A hand tool has two small tension springs, and each needs a fixed point between a pair of steel plates.

- The plates are 2.5 mm thick and 6.3 mm apart, with 3 mm holes in line. They are held together elsewhere.
- The spring's hook is 3 mm inside, of wire up to 0.75 mm thick. It pulls midway between the plates, with 19 N at most, and must not wander sideways.
- A plastic sleeve slides over one pair of plates and leaves at least 0.4 mm above each outer face.
- The anchor goes in without tools and stays in once both plates are on.
- One design serves both places: 100,000 a year.

With only 19 N to hold, strength decides nothing here; the shape does. A 3.6 mm body fills the 6.3 mm between the plates, and 2.9 mm ends slip into the holes, so the shoulders keep it captive without riveting. The ends stand 0.3 mm proud, inside the sleeve's 0.4 mm.

At mid-length a neck 1 mm wide and 2.9 mm across takes the hook. It is wider than the thickest wire, and its 0.35 mm walls stop the hook from wandering. Heading can't form such an undercut, so the neck is rolled in afterwards. Soft cold-heading steel C10C suits both steps and needs no hardening. The piece is tumbled and blackened.

CAD program (CadQuery, mm):

```python
"""Spring anchor."""

import cadquery as cq

CHEEK_T = 2.5
RUNNING_T = 6
STRIP_PLAY = 0.3
PLAY = 0.1
GAP = RUNNING_T + STRIP_PLAY
STACK = GAP + 2 * CHEEK_T
STUD_D = 3
ANCHOR_PROUD, ANCHOR_D, NECK_D, NECK_W = 0.3, 3.6, 2.9, 1
END_R = 0.6


def captive(shoulder, stud, proud):
    """A shouldered pin that slips into both plates."""
    return (
        cq.Workplane("XY")
        .cylinder(STACK + 2 * proud, stud / 2)
        .faces("<Z or >Z")
        .edges()
        .fillet(END_R)
        .union(cq.Workplane("XY").cylinder(GAP, shoulder / 2))
    )


neck = (
    cq.Workplane("XY")
    .workplane(offset=-NECK_W / 2)
    .circle(ANCHOR_D)
    .circle(NECK_D / 2)
    .extrude(NECK_W)
)

result = captive(ANCHOR_D, STUD_D - PLAY, ANCHOR_PROUD).cut(neck)
```
